An air gripper's cylinder has to be closed at the rear while leaving a way through its centre. Zero is the front face of a 34 x 1.5 circlip; forward is positive.
- Bore: 34 at the circlip, narrowing from 0.7 by a 30° cone to 33 at 1.57, then straight. An air passage opens at 5.5.
- The piston lands on the cap at 4.7 with up to 363 N.
- Pressure: 0.6 MPa on the front, 484 N toward the circlip, no leaks.
- Centre tube: 7.9 outside, 6 H10 inside, its end at −0.3. The cap must locate and seal it; the tube alone guides an ejector rod.
- Behind zero there is room for 4 mm, inside a 24 mm circle.
- Conditions: dry air, 0 to 50 °C.
- Quantity: 1,500 a year.

Everything here is round, so the cap is turned from 6061-T6 and anodised, with rim and tube socket cut in one chucking to keep the tube central.

A flange 33.9 across and 0.6 thick sits between the circlip and the bore's cone, which holds the cap both ways without screws. The rest is 32.9 across and ends at 4.7, where the piston lands.

The rim's groove has a 30.6 floor. In the 33 bore that leaves 1.2 mm for a 1.5 mm O-ring, a 20% squeeze. A second O-ring in the socket seals the tube and grips it.

The socket is 5 mm deep, deeper than the disc, so a boss 18 across and 1.7 high stands behind it inside the circlip and leaves a 1.4 mm floor. The hole through that floor is 6.3, clear of the ejector rod.

The model, in CadQuery:

```python
"""Rear cap."""

from math import radians, tan
import cadquery as cq

EDGE = 0.3  # broken edges and lead-ins
HARD_COAT = 0.0125
BORE_PLAY = 0.05 + 4 * HARD_COAT
CLIP_BORE_D = 34
CAP_BORE_D = 33
CAP_SEAT_ANGLE = 30
CAP_SEAT_L = (CLIP_BORE_D - CAP_BORE_D) / 2 / tan(radians(CAP_SEAT_ANGLE))
CAP_T = 4.7
CAP_D = CAP_BORE_D - BORE_PLAY
CAP_FLANGE_D, CAP_FLANGE_T = CLIP_BORE_D - BORE_PLAY, 0.6
CAP_BOSS_D, CAP_BOSS_H, SOCKET_DEPTH = 18, 1.7, 5
CAP_HOLE_D = 6.3  # it stands clear of the tube's bore, which alone guides an ejector rod
TUBE_SEAT_D = 8
CAP_GROOVE = (30.6, 2, 2.8)
CAP_TUBE_GROOVE = (10.2, 2, 2.6)


def half_section(points, grooves=()):
    """Half a turned piece from its corners (r, z), less its grooves: (open at this diameter, floor diameter, width, middle)."""
    section = cq.Sketch().polygon([*points, points[0]])
    for mouth_d, floor_d, width, z in grooves:
        section = section.push([(mouth_d / 2, z)]).rect(abs(floor_d - mouth_d), width, mode="s").reset()
    return section


def cap_rear():
    """The cap's outside from its boss to its rim."""
    boss = CAP_BOSS_D / 2
    return [(boss - EDGE, -CAP_BOSS_H), (boss, EDGE - CAP_BOSS_H), (boss, 0), (CAP_FLANGE_D / 2, 0)]


def cap_front():
    """The cap's outside from its flange, over the cone by which it seats in the body, to its front face."""
    return [(CAP_FLANGE_D / 2, CAP_FLANGE_T), (CAP_D / 2, CAP_FLANGE_T + CAP_SEAT_L), (CAP_D / 2, CAP_T - EDGE), (CAP_D / 2 - EDGE, CAP_T)]


def cap_socket():
    """The socket for the tube's rear end."""
    seat, floor = TUBE_SEAT_D / 2, CAP_T - SOCKET_DEPTH
    return [(seat + EDGE, CAP_T), (seat, CAP_T - EDGE), (seat, floor), (CAP_HOLE_D / 2, floor)]


mouth = [(CAP_HOLE_D / 2, EDGE - CAP_BOSS_H), (CAP_HOLE_D / 2 + EDGE, -CAP_BOSS_H)]
section = half_section(cap_rear() + cap_front() + cap_socket() + mouth, [(CAP_D, *CAP_GROOVE), (TUBE_SEAT_D, *CAP_TUBE_GROOVE)])
cap = cq.Workplane("XZ").placeSketch(section).revolve(360, (0, 0, 0), (0, 1, 0))

result = cap
```
